Finger travel meters the air in a handheld pipette controller. Each of its two triggers pushes a valve stem straight back into the grip. Distances are along the stem's axis, from the housing ribs on which the trigger rests when let go.
- Stem: 4 mm shank, ending 4 mm in front of the ribs. Its flange, 7.6 mm across, stands 1.2 mm behind them and is sprung forward with 3.1 N at rest and 6.6 N when pressed.
- Ribs: 4.2 to 5.2 mm above and below the axis.
- Grip: its front crosses the axis 4.1 mm before the ribs, with a round window of 8.4 mm.
- Switch bar: its ramp must be lifted by something that reaches 6 mm above the axis and slides in under it from the front.
- Travel 6 mm, finger force up to 10 N. The finger must not meet the grip.
- The second trigger's axis lies 18 mm lower.
- Wiped with 70% ethanol. 40,000 a year.

One rim does two of the tasks. At 12 mm across and 1.2 mm thick it rests on the ribs and keeps the trigger in the grip, and its top edge reaches the 6 mm at which the switch bar's ramp lies. A 0.3 mm chamfer at the back leads it under the ramp.

The button is 8 mm across at the rim, which leaves 0.2 mm a side in the window, and tapers slightly to the front. It stands 13.4 mm out of the grip, so at full travel 7.4 mm is still outside and the finger stays clear. The tip's edge is rounded by 0.8 mm.

The shank enters a 3.96 mm bore. That light press only has to locate, because finger and spring always push the two together. The bore is 0.3 mm deeper than the shank reaches, so the flange seats first and carries the force. In front of it a 3.6 mm core keeps the walls near 2 mm, which avoids sink marks.

Acetal, injection moulded, slides well in the window and under the ramp, and bears ethanol.

The part in OpenSCAD (millimetres):

```openscad
// Trigger. z runs rearward along the stem's axis; the ribs on which the rim rests are at z = -13.

$fn = 96;

eps = 0.01;
DRAFT = 0.6;  // degrees, on the core; the outside has nine tenths of it
SLOPE = tan(DRAFT);
TRIGGER_D = 8;
TIP = -30.5;
TIP_R = 0.8;
RIM = -13;
RIM_T = 1.2;
RIM_D = 12;
RIM_CHAMFER = 0.3;
SHANK_D = 4;
SHANK_END = -17;

back = RIM + RIM_T;


// A round pin along z that narrows from start down to end.
module peg(d, start, end, slope = SLOPE) {
    length = start - end;
    translate([0, 0, end])
        cylinder(h = length, r1 = d / 2 - slope * length, r2 = d / 2);
}


// The drafted trigger with its rounded tip, and the chamfered rim.
module body() {
    slope = SLOPE * 0.9;
    angle = atan(slope);
    steps = 16;
    // centre of the tip's rounding, tangent to the end and to the drafted side
    cz = TIP + TIP_R;
    cr = TRIGGER_D / 2 - slope * (RIM - cz) - TIP_R / cos(angle);

    rotate_extrude()
        polygon(concat(
            [[0, TIP]],
            [for (i = [0 : steps])
                let (a = -90 + (90 - angle) * i / steps)
                [cr + TIP_R * cos(a), cz + TIP_R * sin(a)]],
            [
                [TRIGGER_D / 2, RIM],
                [RIM_D / 2, RIM],
                [RIM_D / 2, back - RIM_CHAMFER],
                [RIM_D / 2 - RIM_CHAMFER, back],
                [0, back]
            ]
        ));
}


difference() {
    body();
    translate([0, 0, SHANK_END - 0.3])
        cylinder(h = back - SHANK_END + 0.3 + eps, r = SHANK_D / 2 - 0.02);
    peg(3.6, SHANK_END, TIP + 2);
}
```
